This plate carries a ball nut and drives two output rods through springs, in a leg brace. Datum: screw axis, at the nut flange's seat.

- Nut: 14 mm body, 12 mm down; flange 27 × 18 mm; four M3 screws on a 21 mm circle at 30, 150, 210 and 330 degrees.
- Fixed guide rods at x ±20, in clip bushes with a 12 mm seat, 11 mm long, and 13.5 mm of room above.
- Output rods, 9.5 mm, at y ±20, pass freely. Round each is an 18.3 mm spring above and below, 27.5 mm long as fitted, between faces at +27.5 and -32.5 mm.
- Spring load: 675 N a rod at peak, 900 N at the stops.
- Two stop posts at radius 16.5, 135 and 315 degrees, enter sideways: 3.2 mm necks, 5.5 mm ends.
- A 2 mm sensor pin enters the side at 225 degrees, 2.5 mm down.
- Five a year; light.

The springs leave 60 - 2 × 27.5 = 5 mm for the plate, while nut and guide bushes need more depth. So I mill it from a 15 mm block of 6061 aluminium: a 20 mm wide band, 15 mm deep at the nut and 11 mm at the guides, and a 5 mm web out to the output rods. The lower springs clear the band by 0.85 mm.

The web is weakest at the band's edge, beside a post notch, where about 26 mm of width is left. There 900 N × 10 mm gives about 83 MPa, which 6061-T6 carries easily.

The guide seats are reamed as full holes, and then the outline cuts them open into forks. The mouth is 10.9 mm, so a 12 mm bush cannot fall out.

The notches are 3.6 mm wide: the posts' necks slip in, and their ends stop against the web. The output rods have 10 mm holes and do not touch.

The part in FreeCAD (millimetres):

```python
"""Nut plate."""

import math
import FreeCAD as App
import Part
from FreeCAD import Vector

SIDES = (-1, 1)
NUT_D = 14
NUT_CIRCLE = 21
NUT_ANGLES = (30, 150, 210, 330)
ROD_R = 20
ROD_TURN = 45
PLATE_FILLET = 2.2
BUSH_D = 12
BARB_ROOM = 13.5
WEB_T = 5
NUT_PLATE_T = 15
WEB_FACE = 18
WEB_LOBE = 9
WEB_HOLE = 10
FORK_HALF_W, FORK_TIP, FORK_L = 10, (22.5, 7.5), 11
POST_R = 16.5
POST_NOTCH, POST_ROOM = 3.6, 6.5  # for a post's neck, and for its lower end under the web
WIPER_D = 2
WIPER_L = 4
COARSE = {1.6: 0.35, 2: 0.4, 3: 0.5, 4: 0.7, 5: 0.8, 6: 1}
X, Z = Vector(1, 0, 0), Vector(0, 0, 1)


def facing(angle, radius, z, across=0):
    """A place on a face that looks away from the z axis: its z outward, its y upward."""
    turn = App.Placement(Vector(), App.Rotation(Z, angle + 90))
    return turn * App.Placement(Vector(across, -radius, z), App.Rotation(X, 90))


def ring(diameter, count, start=0):
    return [Vector(diameter / 2 * math.cos(a), diameter / 2 * math.sin(a), 0) for a in (math.radians(start + 360 * k / count) for k in range(count))]


GUIDE_RODS, OUTPUT_RODS = ring(2 * ROD_R, 2), ring(2 * ROD_R, 2, 90)
POSTS = ring(2 * POST_R, 2, -ROD_TURN)
NUT_SCREWS = [ring(NUT_CIRCLE, 1, a)[0] for a in NUT_ANGLES]
SENSOR_SIDE = 270 - ROD_TURN  # the side that the sensor pin enters, in degrees from x
WIPER_SEAT = facing(SENSOR_SIDE, WEB_FACE, -WEB_T / 2)


def tapped(size, depth):
    """A blind tapped hole down from the origin, with the drilled length under the thread."""
    drilled = depth + 2 * COARSE[size]
    thread = Part.makeCylinder(size / 2, depth, Vector(0, 0, -depth))
    return thread.fuse(Part.makeCylinder((size - COARSE[size]) / 2, drilled, Vector(0, 0, -drilled)))


def bored(diameter, depth, lead_in=0.0):
    """A flat-bottomed hole down from the origin."""
    hole = Part.makeCylinder(diameter / 2, depth, Vector(0, 0, -depth))
    if lead_in:
        hole = hole.fuse(Part.makeCone(diameter / 2, diameter / 2 + lead_in, lead_in, Vector(0, 0, -lead_in)))
    return hole


FORK_ROOT, NUT_THREAD = WEB_FACE * math.sqrt(2) - FORK_HALF_W, 7


def nut_plate_blank():
    (tip, half), apex = FORK_TIP, FORK_ROOT + FORK_HALF_W
    right = [(0, -apex), (FORK_ROOT, -FORK_HALF_W), (tip, -half), (tip, half), (FORK_ROOT, FORK_HALF_W)]
    points = [Vector(x, y, 0) for x, y in right + [(-x, -y) for x, y in right]]
    blank = Part.Face(Part.makePolygon(points + points[:1])).extrude(Vector(0, 0, -NUT_PLATE_T))
    for p in OUTPUT_RODS:
        blank = blank.fuse(bored(2 * WEB_LOBE, NUT_PLATE_T).translated(p))
    blank = blank.removeSplitter()
    corners = []
    for e in blank.Edges:
        c = e.CenterOfMass
        upright = e.BoundBox.ZLength > NUT_PLATE_T / 2
        if upright and 1 < abs(c.x) < FORK_ROOT + 1 and abs(abs(c.x) + abs(c.y) - apex) < 0.01:
            corners.append(e)
    return blank.makeFillet(PLATE_FILLET, corners)


def post_notches():
    slot = Part.makeBox(2 * POST_NOTCH, POST_NOTCH, NUT_PLATE_T, Vector(POST_R, -POST_NOTCH / 2, -NUT_PLATE_T))
    slot = slot.fuse(bored(POST_NOTCH, NUT_PLATE_T).translated(Vector(POST_R, 0, 0))).removeSplitter()
    return [slot.rotated(Vector(), Z, a - ROD_TURN) for a in (0, 180)]


plate = nut_plate_blank()
for s in SIDES:
    # room for the lower springs
    room = Part.makeBox(2 * ROD_R, ROD_R, NUT_PLATE_T, Vector(-ROD_R, -ROD_R / 2, -WEB_T - NUT_PLATE_T))
    plate = plate.cut(room.translated(Vector(0, s * (FORK_HALF_W + ROD_R / 2), 0)))
for s in SIDES:
    # steps down to the forks
    step = Part.makeBox(ROD_R, 2 * ROD_R, NUT_PLATE_T - FORK_L, Vector(-ROD_R / 2, -ROD_R, FORK_L - NUT_PLATE_T))
    plate = plate.cut(step.translated(Vector(s * (FORK_ROOT + ROD_R / 2), 0, 0)))
plate = plate.cut(bored(NUT_D, NUT_PLATE_T, 0.3))
for p in GUIDE_RODS:
    plate = plate.cut(bored(BUSH_D, NUT_PLATE_T).translated(p))
    plate = plate.cut(bored(BARB_ROOM, NUT_PLATE_T - FORK_L).translated(p))
for p in OUTPUT_RODS:
    plate = plate.cut(bored(WEB_HOLE, NUT_PLATE_T).translated(p))
for notch in post_notches():
    plate = plate.cut(notch)
for p in POSTS:
    plate = plate.cut(bored(POST_ROOM, NUT_PLATE_T).translated(p + Vector(0, 0, -WEB_T)))
for p in NUT_SCREWS:
    plate = plate.cut(tapped(3, NUT_THREAD).translated(p))
plate = plate.cut(bored(WIPER_D, WIPER_L).transformed(WIPER_SEAT.toMatrix()))

result = plate.removeSplitter()
Part.show(result)
```
